Datum: the inboard face of the wheel's drive flange, round its pilot; depths run inboard from it.

- Purpose: the rotating shell of a wheel hub. It links the drive flange to the bearings.
- Bearings: two of 30 x 42 x 7 mm, side by side, from 2 to 16 mm deep. The outer rings turn with the sleeve and must not creep.
- Flange: 56 mm across. Its 41.96 mm pilot enters 2 mm and clamps the rings. Four M2.5 screws on a 49 mm circle reach 5.5 mm in.
- Seal: 32 x 42 x 4 mm, at the inboard end.
- A fixed flange on the axle begins 22 mm deep.
- The wheel around it leaves 88 mm of diameter.
- Load: 39 N radial. Drive torque doesn't pass through it.
- Speed 36 rpm, in dust. Four a year.

The bearing bore is what matters here, so the sleeve is turned, with outside and bore in one chucking to keep them true to each other. The bore is 41.985 mm, a light press on the 42 mm rings. A 1.5 mm lip of 38 mm bore stops the inner bearing at 16 mm depth, and the flange's pilot clamps both rings against it. Each ring may be up to 0.12 mm narrower than its nominal 7 mm, so a sleeve that met the flange's face would leave up to 0.24 mm of play. The sleeve's flange end therefore stops 0.4 mm short of the datum, and the lip lies 15.6 mm from that end. The 0.16 mm to spare covers errors in turning: 0.05 mm in this depth, which is toleranced so, and 0.1 mm in the pilot's length. The pilot thus always meets the rings first. A slit stays between sleeve and flange, 0.4 mm with rings of full width, and the screws are tightened evenly, crosswise, without trying to close it.

The seal's seat is cut from the other end, 4 mm deep. The sleeve ends at 21.5 mm, half a millimetre short of the fixed flange.

At 39 N any metal would do. 6061-T6 is light and cuts cleanly, and anodising protects it from grit. The bearing bore is masked for this, as a 10 µm coat would narrow it by about 10 µm and raise the press from 15 to 25 µm.

The outside matches the flange at 56 mm. This makes the wall 7 mm, with the screw circle in its middle and 2.2 mm of metal on each side of an M2.5 thread. Past the slit the screws enter the sleeve by 5.1 mm, twice their diameter. The threads are 7 mm deep, so the screws never bottom.

CAD program (CadQuery, mm):

```python
"""Hub sleeve."""

import math
import cadquery as cq

HUB_BEARING, BEARING_Z, BEARING_FIT = (30, 42, 7), -16, 0.015  # 6806; interference of the bearing seats
HUB_D, HUB_BACK, HUB_LIP, HUB_PCD, SEAL_W = 56, -21.5, 38, 49, 4
HUB_FACE = -0.4  # the outer end stops short of the drive flange, whose pilot so clamps even the narrowest rings
SLEEVE_TAP = 7
SLEEVE_DRILL = 9


def polar(r, degrees):
    return r * math.cos(math.radians(degrees)), r * math.sin(math.radians(degrees))


def circle_of(pcd, count, start=0):
    return [polar(pcd / 2, start + 360 * k / count) for k in range(count)]


FLANGE_HOLES = circle_of(HUB_PCD, 4, 45)


def sleeve_bores():
    """The bearings' bore from the outer end, and the seal's from the inner end (radius, z)."""
    r, lip = (HUB_BEARING[1] - BEARING_FIT) / 2, HUB_LIP / 2
    return [(r + 0.4, HUB_FACE), (r, HUB_FACE - 0.4), (r, BEARING_Z), (lip, BEARING_Z)], [(r + 0.4, HUB_BACK), (r, HUB_BACK + 0.4), (r, HUB_BACK + SEAL_W), (lip, HUB_BACK + SEAL_W)]


def sleeve_outside():
    r = HUB_D / 2
    return [(r - 0.3, HUB_FACE), (r, HUB_FACE - 0.3), (r, HUB_BACK + 0.5), (r - 0.5, HUB_BACK)]


bearing, seal = sleeve_bores()
result = (
    cq.Workplane("XZ")
    .polyline([*bearing, *seal[::-1], *sleeve_outside()[::-1]])
    .close()
    .revolve(360, (0, 0), (0, 1))
    .copyWorkplane(cq.Workplane("XY", origin=(0, 0, HUB_FACE)))
    .pushPoints(FLANGE_HOLES)
    .hole(2.5, SLEEVE_TAP)
    .pushPoints(FLANGE_HOLES)
    .hole(2.05, SLEEVE_DRILL)
)
```
